- One of a pair of long wings that carry weights ahead of and behind a walking figure's hip, so that it pitches slowly.
- Datum: the hip axis. Distances run along the wing, rearward positive, then up.
- The wing stands at 11.5° to the figure's length. Cross plates are 2.5 mm thick and square to the figure, so they pass through at that slant.
- Hip bar end: 4 × 2.5 mm, at the datum.
- Stay: 6.5 mm high, at (−3.3, −34.5), entering from the front and held by a band.
- Front beam at −61.7 and tail yoke at 133.7: both drop in from above to height 0.
- Tail key: tab 8 mm high, at (147, −1.5).
- Eraser seat: tab 13 × 2.5 mm lying flat, at (−75, 2.3). It carries 7.4 g.
- The tail carries 19.3 g, shared by two wings. A finger presses it with less than 1 N.
- 400 a year, glue-free.

Long reach with little weight suggests a thin plate on edge: 2.5 mm linden plywood, laser-cut, 239 mm long and about 71 mm deep with its arm.

The slant decides the slots. A 2.5 mm plate crossing at 11.5° takes up 3.06 mm, so the yoke and key slots are 2.96 mm wide to grip. The beam's slot is 3.31 mm, which lets it drop in easily.

The hip hole is 8 mm across and centred 2 mm below the axis. The wing hangs on the bar's two upper corners, and the offset sets it at the right height. It cannot turn, because an arm reaches down to the stay. The stay sits in a notch 2.8 mm deep in the arm's front edge, and its band draws it in.

The tail runs to 151 mm and leaves 2.6 mm of wood behind the key's slot. The lower edge is cut as feathers.

The model, in FreeCAD:

```python
"""Wing."""

import math
import FreeCAD as App
import Part
from FreeCAD import Vector

PLY = 2.5  # linden (shina) craft plywood, a special order; set it to each batch of sheet
GRIP = 0.1  # a slot is this much smaller than its tab; plates are also trapped or banded
PLAY = 0.25
BAR_END = 4
WING_SPLAY = 11.5
WING_HOLE = 8
WING_TOP = [(95, 16.2, 135), (27, 7.8, 170), (-27, 16.5, 140), (-74, 6, 20)]
WING_TIP, TIP_TOP, TIP_BOTTOM = -88, 6, -11.5
WING_BELLY = [(-52, TIP_BOTTOM, 30), (-38, -13.5, 30), (-25, -11.5, 30), (-13, -15, 10)]
FEATHERS = [(32, -14.3, 20), (39, -16.5, 2), (49, -14.3, 12), (57.5, -17, 3), (66, -14, 20), (80, -14, 20), (89, -16.7, 3),
            (97, -13.3, 6), (105, -15.5, 2), (112, -12, 12)]
ARM_FRONT, ARM_BACK, ARM_ROOT, ARM_END, ARM_NOTCH = -4.5, 11.3, -13, -57, 2.5
BEAM_S = -60.5
BEAM_TOP = 8
SEAT_V = 2.3
SEAT_TAB = 13
SEAT_TAB_U = -75
STAY_S = -3.2
STAY_V = -34.5
STAY_HEIGHT = 6.5
TAIL_S = 131
TAIL_ROOT_TOP, TAIL_ROOT_BOTTOM, TAIL_BAND_S = 8, -12, 126
TAIL_END = 148
YOKE_V = 0
KEY_S = 144
KEY_V = -1.5
KEY_TAB = 8


def sin(angle):
    return math.sin(math.radians(angle))


def cos(angle):
    return math.cos(math.radians(angle))


SLANT = PLY * sin(WING_SPLAY) / cos(WING_SPLAY)
SNUG = PLY / cos(WING_SPLAY) + SLANT
CROSSING = SNUG + PLAY


def wing_u(s):
    return s / cos(WING_SPLAY)


def outline(corners):
    """A face through the corners, rounded where they give a radius."""
    points = [Vector(corner[0], corner[1], 0) for corner in corners]
    bends = []  # start, middle and end of each corner's arc
    for i, corner in enumerate(corners):
        point = points[i]
        if len(corner) == 2:
            bends.append((point, None, point))
            continue
        radius = corner[2]
        before = (points[i - 1] - point).normalize()
        after = (points[(i + 1) % len(points)] - point).normalize()
        half = before.getAngle(after) / 2
        inward = (before + after).normalize()
        setback = radius / math.tan(half)
        bends.append((point + before * setback,
                      point + inward * (radius / math.sin(half) - radius),
                      point + after * setback))
    edges = []
    for i, (start, middle, end) in enumerate(bends):
        edges.append(Part.LineSegment(bends[i - 1][2], start).toShape())
        if middle is not None:
            edges.append(Part.Arc(start, middle, end).toShape())
    return Part.Face(Part.Wire(edges))


def slot(width, height, u, v):
    """A cutter through the plate, centred on (u, v)."""
    return Part.makeBox(width, height, 2 * PLY, Vector(u - width / 2, v - height / 2, -PLY))


left, right, deep = (ARM_FRONT + ARM_BACK - ARM_NOTCH) / 2, (ARM_FRONT + ARM_BACK + ARM_NOTCH) / 2, ARM_END + ARM_NOTCH
arm = [(ARM_FRONT, ARM_ROOT), (ARM_FRONT, ARM_END, 3), (left, ARM_END, 1), (left, deep, 1), (right, deep, 1), (right, ARM_END, 1),
       (ARM_BACK, ARM_END, 3), (ARM_BACK, ARM_ROOT, 3)]
tail = [(wing_u(TAIL_END), TAIL_ROOT_BOTTOM, 3), (wing_u(TAIL_END), TAIL_ROOT_TOP, 3), (wing_u(TAIL_BAND_S - PLY), TAIL_ROOT_TOP, 10)]
# The wing hangs on the upper corners of the hip bar
hang = math.sqrt((WING_HOLE / 2) ** 2 - (wing_u(BAR_END / 2) + SLANT / 2) ** 2) - PLY / 2

face = outline([(WING_TIP, TIP_TOP, 1), (WING_TIP, TIP_BOTTOM, 2), *WING_BELLY, *arm, *FEATHERS, *tail, *WING_TOP])
face.translate(Vector(0, 0, -PLY / 2))
wing = face.extrude(Vector(0, 0, PLY))

cutters = [
    Part.makeCylinder(WING_HOLE / 2, 2 * PLY, Vector(0, -hang, -PLY)),
    slot(SEAT_TAB - GRIP, PLY - GRIP, SEAT_TAB_U, SEAT_V),
]
for s, v, width in ((BEAM_S, 0, CROSSING), (TAIL_S, YOKE_V, SNUG - GRIP)):
    cutters.append(slot(width, 2 * BEAM_TOP, wing_u(s), v + BEAM_TOP))  # halving slots
cutters.append(slot(SNUG + PLY, STAY_HEIGHT - GRIP, wing_u(STAY_S) - PLY / 2, STAY_V))
cutters.append(slot(SNUG - GRIP, KEY_TAB - GRIP, wing_u(KEY_S), KEY_V))

for cutter in cutters:
    wing = wing.cut(cutter)

result = wing
Part.show(result)
```
